An aircraft of up to 75 kg is rigged and rolled about the hangar on a low trolley. This is the trolley's deck; we need one a year.

Datum: front edge on the centreline, x aft. Four swivel castors go under it, centred at x 72 and 1234, y ±183, each with four M8 bolts on 105 x 75. The two foremost outer bolts are eye bolts for towing.

Two upright saddles, each 30 thick, stand on top at x 335 and 1238 and carry 560 N and 180 N. They are screwed from below, at 7.5 either side of their middle and y ±80. A gusset ahead of the rear one takes screws at x 1171 and 1201.

The main wheels, 150 across and 36 wide, hang through the deck at y ±56. Their axle is at x 137, 15 above the top. A trough under them is screwed on from above at x 41 and 271, y ±46. Feet and tyres must not catch on screw heads.

A flat board with many holes, screwed and bolted to wood and steel: plywood 18 thick, cut on the router. It is 1300 x 490, which takes in all four castor plates.

The front saddle loads it most, 263 behind the castors. That gives about 115 N m, or 4.3 MPa over the full width. At the wheel opening's rear end less than two thirds of the width remain, but the moment is smaller too, and the stress is 4.7 MPa. Plywood bears that easily.

The opening is 200 x 176 with corners of 16. It leaves 14 outside each tyre, 7 in front and 45 behind, so the aircraft is aimed a little aft as it is lowered in: more than 7 too far forward, and the tyres catch the opening's front edge.

Fourteen bolt holes are countersunk from above for M8 heads. The two for the eye bolts are plain. The saddle and gusset screws are sunk from below, the trough's four from above, so only the eyes stand up.

The castors stand too close together to keep the wings level by themselves. Aircraft and trolley, about 90 kg, resist tipping over the castors at 183 with 162 N m. About 48 N down on a wing tip, 3536 out, overcomes that, and less does when the castors have swung inward. A first wing may tip it by its own weight. So a trestle stands under each wing whenever the trolley stands still, from before the wing is let go until it is off again, and someone holds a wing tip whenever it is rolled. Both rules are painted on the deck's top, along both long edges between the saddles, for those who rig and roll it.

CAD program (build123d, mm):

```python
"""Cradle deck. Here x counts from the aircraft's nose tip, so the front edge is at x 990; the top is at z 0."""

from build123d import *

LEFT, RIGHT = -1, 1
FRAME_X = (865, 1325, 1715)
CRADLE_X, CRADLE_HALF, CRADLE_T, CRADLE_SLOT = (990, 2290), 245, 18, (1046, 1246, 88)
CASTOR_HOLES = (105, 75)
CASTORS = [(1062, -183, 0), (1062, 183, 0), (2224, -183, -97), (2224, 183, -90)]
SADDLE_T = 15
FRONT_SADDLE_X = FRAME_X[1]
TROUGH_EDGE = 15
TROUGH_SCREW_Y = 26
TROUGH_DECK_SCREW_Y = 46
REAR_SADDLE_X, HORN_TOPS = 2228, (-50, 34)
SADDLE_SCREW_Y = 80
GUSSET_SCREWS = (22, 52)
SIDES = {LEFT: "Left", RIGHT: "Right"}


def grid(size, centre=(0, 0)):
    return [(centre[0] + a * size[0] / 2, centre[1] + b * size[1] / 2) for a in (-1, 1) for b in (-1, 1)]


CASTOR_BOLTS = [p for x, y, _ in CASTORS for p in grid(CASTOR_HOLES, (x, y))]
EYE_BOLTS = [CASTOR_BOLTS[0], CASTOR_BOLTS[5]]
SUNK_BOLTS = [p for p in CASTOR_BOLTS if p not in EYE_BOLTS]
SADDLES = {FRONT_SADDLE_X: HORN_TOPS[0], REAR_SADDLE_X: HORN_TOPS[1]}
GUSSET_X = REAR_SADDLE_X - SADDLE_T
DECK_SCREWS = [(x + k * SADDLE_T / 2, j * SADDLE_SCREW_Y) for x in SADDLES for k in (-1, 1) for j in (-1, 1)] + [(GUSSET_X - s, 0) for s in GUSSET_SCREWS]
TROUGH_X = (CRADLE_SLOT[0] - TROUGH_EDGE, CRADLE_SLOT[1] + TROUGH_EDGE)
TROUGH_SCREWS, TROUGH_DECK_SCREWS = ([(x, side * y) for x in TROUGH_X for side in SIDES] for y in (TROUGH_SCREW_Y, TROUGH_DECK_SCREW_Y))

with BuildPart() as deck:
    with BuildSketch():
        with Locations((sum(CRADLE_X) / 2, 0)):
            RectangleRounded(CRADLE_X[1] - CRADLE_X[0], 2 * CRADLE_HALF, 3)
        with Locations((sum(CRADLE_SLOT[:2]) / 2, 0)):
            RectangleRounded(CRADLE_SLOT[1] - CRADLE_SLOT[0], 2 * CRADLE_SLOT[2], 16, mode=Mode.SUBTRACT)
        with Locations(*EYE_BOLTS):
            Circle(4.25, mode=Mode.SUBTRACT)
    extrude(amount=-CRADLE_T)
    with Locations(*SUNK_BOLTS):
        CounterSinkHole(4.25, 8.96, CRADLE_T, 90)
    with Locations(*[Pos(x, y, -CRADLE_T) * Rot(180, 0, 0) for x, y in DECK_SCREWS], *[Pos(x, y) for x, y in TROUGH_DECK_SCREWS]):
        CounterSinkHole(2.25, 4, CRADLE_T, 90)

# Painted on the top, along both long edges between the saddles:
# "Standing: a trestle under each wing. Rolling: hold a wing tip."
result = deck.part
```
